- One of two uprights beside a cycler's sample block that hold the lid down while it presses on the tubes.
- Datum: centre of the foot, which stands on a shim over a 4.5 mm hole in a steel plate, open from below.
- Hook: 3 mm thick, turns in the post's middle plane about an axis 67.5 mm above the foot. It catches under a 4 mm cross pin, 10 mm long, centred at 37 mm. The hook's outer radius is 40.5 mm.
- Safety catch in the lid: its flat tail comes down over the 2.5 mm of the post nearest the block and must be stopped 42 mm above the foot.
- Deck: the post passes through an 11 x 11 mm opening.
- Load: the lid's design load of 285 N, placed over the outer tube column 49.5 mm off centre, with the posts 185 mm apart: 285 x 142 / 185 = 219 N upward on the pin.
- Spills and ethanol; users touch it.
- 4,000 a year.

The hook has to pass through the post and pull on a pin held at both ends, so the top is a fork. I mill it from 303 stainless bar, which cuts easily and stands spills and ethanol, and tumble it because hands come near.

The post is 10 mm square, which fits the deck's opening with 0.5 mm all round and matches the pin's length. The slot is 5 mm wide and leaves 1 mm on each side of the hook. Its floor lies at 25.5 mm, 1.5 mm below the hook's lowest sweep.

That leaves two prongs of 2.5 mm. At the pin hole they carry 219 N on 2 x 2.5 x 6 = 30 mm², or 7 MPa, so strength is no concern.

The top is rounded at 5 mm about the pin and ends at 42 mm, where the prong nearest the block stops the catch's tail. The round crest gives the tail no sharp corner to ride on. An M4 thread, 12 mm deep, in the foot takes a screw from below, so nothing shows above.

The part in CadQuery (millimetres):

```python
"""Latch post."""

import cadquery as cq

M4 = 4
SHIM = 0.5
TOP_FACE = 156
POST = 10
POST_TAP = 12
LATCH_Z = 193.5
LATCH_PIN = 4
FORK = 5
FORK_FLOOR = 182
POST_FOOT = TOP_FACE + SHIM  # the shim is chosen so that the claw of the shut lid just touches the pin

height = LATCH_Z - POST_FOOT
post = (
    cq.Workplane("XY")
    .box(POST, POST, height, centered=(True, True, False))
    .union(
        cq.Workplane("YZ", origin=(0, 0, height))
        .circle(POST / 2)
        .extrude(POST / 2, both=True)
    )
    .cut(
        cq.Workplane("YZ", origin=(0, 0, height))
        .circle(LATCH_PIN / 2)
        .extrude(POST, both=True)
    )
    .cut(
        cq.Workplane("XY", origin=(0, 0, FORK_FLOOR - POST_FOOT))
        .box(FORK, POST + 2, height, centered=(True, True, False))
    )
    .faces("<Z")
    .workplane(origin=(0, 0, 0))
    .hole(M4, POST_TAP)
)

result = post
```
